A servo motor is bolted to its machine by this end shield, which also carries the front bearing. Taking the mounting face as datum, the machine offers a 110 mm recess, 3.5 mm deep, and four M8 screws on a 130 mm circle. The motor's housing begins 12.5 mm behind, 118 mm square, with a 107 mm bore and M5 threads at (±54, ±30.5) and (±30.5, ±54) for screws with heads 5 mm high. A 62 x 16 mm bearing has its front face at 10 mm and carries 884 N; a plate with six M3 screws on a 70 mm circle clamps its outer ring from behind. Customers may add a 62 x 7 mm shaft seal from the front. The joint to the housing must keep out water at up to 125 °C. We need 6,000 a year.

I cast it in A380 with stock on the seats, then turn it from both sides, so only the pilot, faces, spigot, bores and holes are cut. The flange is 118 mm square with four 10 mm holes. Eight side pockets, 7.5 mm deep, sink the M5 heads 2.5 mm below the mounting face and leave 5 mm of metal under them.

The bearing seat is 15.8 mm deep, so the ring stands 0.2 mm proud and the plate clamps the ring, not the hub. A 2.2 mm shoulder with a 55 mm opening parts it from the seal's seat, which runs from 0.5 to 7.8 mm behind the face.

Thick metal would be porous, so the front is dished 7 mm deep inside the pilot and the back is hollowed round the hub. That leaves a 4 mm web with twelve 3 mm ribs in front. The spigot, 0.04 mm under the bore, has a groove for a 1.5 mm O-ring.

The part in FreeCAD (millimetres):

```python
"""Front shield. The mounting face is z = 0 and z points toward the machine, so all that lies behind the face has a negative z."""

import FreeCAD as App
import Part
from FreeCAD import Vector
from math import acos, cos, radians, sin, tan

HALF = 59                       # half the square of flange and housing
FLANGE_T, FLANGE_R = 12.5, 9
BOLT_CIRCLE, MOUNT_HOLE = 130, 10
PILOT_D, PILOT_H = 110, 2.7
POCKET_FROM, POCKET_TO, POCKET_DEPTH = 19.5, 36.5, 7.5
POCKET_WALL = 56                # from the axis to a pocket's back wall
SCREW_OUT, SCREW_OFF = 54, 30.5  # housing screws: from the axis, and from a side's middle
DRAFT_OUT, DRAFT_IN = 1.5, 3
SEAL_D, SEAL_FACE, SEAL_DEPTH = 62, -0.5, 7.3  # seat of the optional shaft seal DIN 3760 30 x 62 x 7, behind the shaft's shoulder
SEAL_LEAD_IN = (0.4, 1.1)       # at the mouth of the seal's seat: across and along
FRONT_OPENING, FRONT_HUB_D = 55, 70
WEB, RIB, RIM = 4, 3, 4         # the shield's walls
DISH_D, DISH_FLOOR, DISH_RIBS = 104.6, -7, 12  # the cored face inside the pilot
SPIGOT_L, SPIGOT_PLAY, LEAD_IN = 7, 0.04, 0.5
GROOVE_W = 2.1
GROOVE_DEPTH = 1.2
GROOVE_AT = 2.4
FRONT_REGISTER = 107
RETAINER_TAP = (3, 0.5, 8.5, 10.5)
DRILL_POINT = 140
CLEAR = {3: 3.4, 4: 4.5, 5: 5.5}
FRONT_BEARING, FRONT_BEARING_AT = (30, 62, 16, 40.3), -10   # 6206, 20.3 kN
RETAINER_D = 80
RETAINER_CIRCLE = 70
RETAINER_BOSS = 8
RETAINER_PINCH = 0.2
RETAINER_AT = FRONT_BEARING_AT - FRONT_BEARING[2]
FRONT_HUB_END = RETAINER_AT + RETAINER_PINCH
FRONT_SCREWS = [(sx * x, sy * y) for x, y in ((SCREW_OUT, SCREW_OFF), (SCREW_OFF, SCREW_OUT)) for sx in (1, -1) for sy in (1, -1)]
RETAINER_SCREWS = [(RETAINER_CIRCLE / 2 * cos(radians(a)), RETAINER_CIRCLE / 2 * sin(radians(a))) for a in range(0, 360, 60)]
ORIGIN, X_AXIS, Z_AXIS = Vector(0, 0, 0), Vector(1, 0, 0), Vector(0, 0, 1)


def corners(points):
    """For each corner (x, y, radius) of a closed outline: where its arc starts, passes and ends."""
    out = []
    for before, here, after in zip([points[-1], *points], points, [*points[1:], points[0]]):
        p, radius = Vector(*here[:2]), here[2] if len(here) > 2 else 0
        if not radius:
            out.append((p,))
            continue
        u, v, middle = Vector(*before[:2]) - p, Vector(*after[:2]) - p, Vector()
        u.normalize()
        v.normalize()
        middle = u + v
        middle.normalize()
        half = acos(max(-1, min(1, u.dot(v)))) / 2
        out.append((p + u * (radius / tan(half)), p + middle * (radius / sin(half) - radius), p + v * (radius / tan(half))))
    return out


def outline(points, z=0):
    """A closed wire at height z from corners (x, y) or (x, y, radius)."""
    arcs, edges = corners(points), []
    for arc, following in zip(arcs, [*arcs[1:], arcs[0]]):
        if len(arc) == 3:
            edges.append(Part.Arc(*arc).toShape())
        edges.append(Part.LineSegment(arc[-1], following[0]).toShape())
    wire = Part.Wire(edges)
    wire.translate(Vector(0, 0, z))
    return wire


def upright(points):
    """A face in the XZ plane from corners (x, z) or (x, z, radius)."""
    wire = outline(points)
    wire.rotate(ORIGIN, X_AXIS, 90)
    return Part.Face(wire)


def turned(points):
    """Revolves corners (r, z) or (r, z, radius) about z."""
    return upright(points).revolve(ORIGIN, Z_AXIS, 360)


def around(shape, count):
    """Copies of a shape, evenly spaced about z."""
    return [shape.rotated(ORIGIN, Z_AXIS, i * 360 / count) for i in range(count)]


def tapped(points, z, size):
    """Blind tapped holes, upward from z."""
    d, pitch, thread, drill = size
    core = (d - pitch) / 2
    point = core / tan(radians(DRILL_POINT / 2))
    hole = turned([(0, 0), (d / 2, 0), (d / 2, thread), (core, thread), (core, drill), (0, drill + point)])
    return [hole.translated(Vector(x, y, z)) for x, y in points]


def spigot(bore, z, way):
    """A shield's spigot from its seat at z, with the O-ring's groove and a lead-in."""
    r = (bore - SPIGOT_PLAY) / 2
    root = bore / 2 - GROOVE_DEPTH
    steps = [(r, 0), (r, GROOVE_AT), (root, GROOVE_AT), (root, GROOVE_AT + GROOVE_W), (r, GROOVE_AT + GROOVE_W), (r, SPIGOT_L - LEAD_IN), (r - LEAD_IN, SPIGOT_L)]
    return [(radius, z + way * along) for radius, along in steps]


def lean(depth, angle):
    return depth * tan(radians(angle))


def screw_pocket(grown=0):
    """One of the flange's eight pockets, open to the side at +x; its walls lie further out by grown."""
    slant = radians(30)
    low, high, radius = POCKET_FROM - grown, POCKET_TO + grown, 2.5 + grown
    back = [(POCKET_WALL - grown - y * sin(slant)) / cos(slant) for y in (low, high)]
    return [(HALF + 2, low), (HALF + 2, high), (back[1], high, radius), (back[0], low, radius)]


def flange_square(shrunk=0):
    half, radius = HALF - shrunk, FLANGE_R - shrunk
    return [(half, -half, radius), (half, half, radius), (-half, half, radius), (-half, -half, radius)]


def flange_plate():
    """The square flange with its pockets."""
    plate = Part.makeLoft([outline(flange_square(), -FLANGE_T), outline(flange_square(lean(FLANGE_T, DRAFT_OUT)), 0)], True, True)
    pocket = Part.makeLoft([outline(screw_pocket(), -POCKET_DEPTH), outline(screw_pocket(lean(POCKET_DEPTH + 1, DRAFT_IN)), 1)], True, True)
    mirrored = pocket.mirror(ORIGIN, Vector(0, 1, 0))
    return plate.cut(around(pocket, 4) + around(mirrored, 4))


def front_hollows():
    """The front shield's cored rooms: a ribbed dish inside the pilot, and a ring round the hub and its bosses"""
    dish, seal, top = DISH_D / 2, SEAL_D / 2 + RIB, PILOT_H + 1
    rim, hub, end = FRONT_REGISTER / 2 - RIM, FRONT_HUB_D / 2, FRONT_HUB_END - 2

    front = turned([(dish, top), (dish - 0.5, DISH_FLOOR, 1.2), (seal + 0.3, DISH_FLOOR, 1.2), (seal - 0.05, SEAL_FACE, 0.5), (0, SEAL_FACE), (0, top)])
    rib = upright([(-RIB / 2 - 0.2, DISH_FLOOR - 1), (RIB / 2 + 0.2, DISH_FLOOR - 1), (RIB / 2 - 0.3, SEAL_FACE - 1, 1), (-RIB / 2 + 0.3, SEAL_FACE - 1, 1)])
    rib.translate(Vector(0, dish + 2, 0))
    blade = rib.extrude(Vector(0, -(dish + 4 - seal), 0))
    front = front.cut(around(blade, DISH_RIBS))

    back = turned([(rim + 0.8, end), (rim - 0.1, DISH_FLOOR - WEB, 1.2), (hub + 0.3, DISH_FLOOR - WEB, 1.2), (hub - 0.5, end)])
    bosses = [Part.makeCone(RETAINER_BOSS / 2, RETAINER_BOSS / 2 + lean(DISH_FLOOR - end, DRAFT_IN), DISH_FLOOR - end, Vector(x, y, end)) for x, y in RETAINER_SCREWS]
    back = back.cut(bosses)
    return [front, back]


def front_bore():
    """Seal seat, opening and bearing seat, from the front"""
    seal, seat, floor = SEAL_D / 2, FRONT_BEARING[1] / 2, SEAL_FACE - SEAL_DEPTH
    return [(seal + SEAL_LEAD_IN[0], SEAL_FACE), (seal, SEAL_FACE - SEAL_LEAD_IN[1]), (seal, floor), (FRONT_OPENING / 2, floor), (FRONT_OPENING / 2, FRONT_BEARING_AT),
            (seat, FRONT_BEARING_AT), (seat, FRONT_HUB_END + LEAD_IN), (seat + LEAD_IN, FRONT_HUB_END)]


def flange_hole(x, y, diameter):
    return Part.makeCylinder(diameter / 2, FLANGE_T + 2, Vector(x, y, -FLANGE_T - 1))


def make_front_shield():
    pilot = turned([(0, 0), (PILOT_D / 2, 0), (PILOT_D / 2, PILOT_H - LEAD_IN), (PILOT_D / 2 - LEAD_IN, PILOT_H), (0, PILOT_H)])
    hub = turned([(0, -FLANGE_T), *spigot(FRONT_REGISTER, -FLANGE_T, -1), (RETAINER_D / 2 + 2, -FLANGE_T - SPIGOT_L), (RETAINER_D / 2 + 2, FRONT_HUB_END), (0, FRONT_HUB_END)])
    shield = flange_plate().multiFuse([pilot, hub]).removeSplitter()
    for hollow in front_hollows():
        shield = shield.cut(hollow)
    shield = shield.cut(turned([(0, SEAL_FACE), *front_bore(), (0, FRONT_HUB_END)]))
    mount = BOLT_CIRCLE / 2 * cos(radians(45))
    holes = around(flange_hole(mount, mount, MOUNT_HOLE), 4)
    holes += [flange_hole(x, y, CLEAR[5]) for x, y in FRONT_SCREWS]
    holes += tapped(RETAINER_SCREWS, FRONT_HUB_END, RETAINER_TAP)
    return shield.cut(holes).removeSplitter()


result = make_front_shield()
Part.show(result)
```
